We need 240 legs a year for a 150 kg drone that lands on two skids. Each leg leans 22.5° from upright. Its top sits in a sleeve of 35.4 mm bore, crossed by one M5 bolt square to the plane of the lean; take that bolt as the datum. The sleeve's mouth is 30 mm down the leg, and its closed end leaves 62 mm above the bolt. A bonded tee of 35.4 mm bore and 80 mm length is centred 177 mm down, and the leg is pushed up through it. The foot goes into a bonded socket of the same bore, from 500 to 543 mm down; the skid's axis is at 570 mm. A hard landing on two legs puts 1.5 kN upright on one foot. Wet grass and grit are normal.

Three neighbours have a 35.4 mm bore and one of them slides along the leg, so it is a plain round tube, 35 mm outside, with 0.2 mm of play all round, which adhesive fills in the tees.

The wall follows from the landing. The foot lies 540 × sin 22.5° = 207 mm to the side of the sleeve's mouth, so 1.5 kN bends the tube with 310 N m. A 2 mm wall has a section modulus of 1619 mm³ and sees 191 MPa, against a yield of about 276 for 6061-T6. A 1.5 mm wall would see 244 MPa, which is too close. This ignores any help from the tee.

The tube is 599 mm long: 56 above the bolt, clear of the sleeve's end, and 543 below, down to the socket's floor. The 5.5 mm bolt hole crosses at the neutral axis of the bending. Sawing, one drilling and anodising make the part.

The part in CadQuery (millimetres):

```python
"""Leg. z = 0 is its upper end and z runs down to the foot; the bolt, the brief's datum, crosses along y at z = 56."""

from math import cos, radians
import cadquery as cq

CLEAR = {3: 3.4, 4: 4.5, 5: 5.5, 6: 6.6, 8: 9}
FRAME_Z, FRAME_H, DECK_T = 665, 80, 3
FLOOR_Z = FRAME_Z - FRAME_H / 2
BELLY_Z = FLOOR_Z - DECK_T
SKID_D = 38
SKID_Z = 25
LEG_D = 35
LEG_WALL = 2
LEG_LEAN = 22.5
FLANGE_T = 6
SLEEVE_BOLT = 70
LEG_TOP = 14

LEG_SPAN = (BELLY_Z - FLANGE_T - SKID_Z) / cos(radians(LEG_LEAN))
LEG_L = round(LEG_SPAN - LEG_TOP - SKID_D / 2 - 8)
d = LEG_D
wall = LEG_WALL
length = LEG_L
cross = [(SLEEVE_BOLT - LEG_TOP, CLEAR[5])]

pipe = cq.Workplane("XY").circle(d / 2).circle(d / 2 - wall).extrude(length)
for at, size in cross:
    pipe = pipe.cut(cq.Workplane("XZ").center(0, at).circle(size / 2).extrude(d, both=True))

result = pipe
```
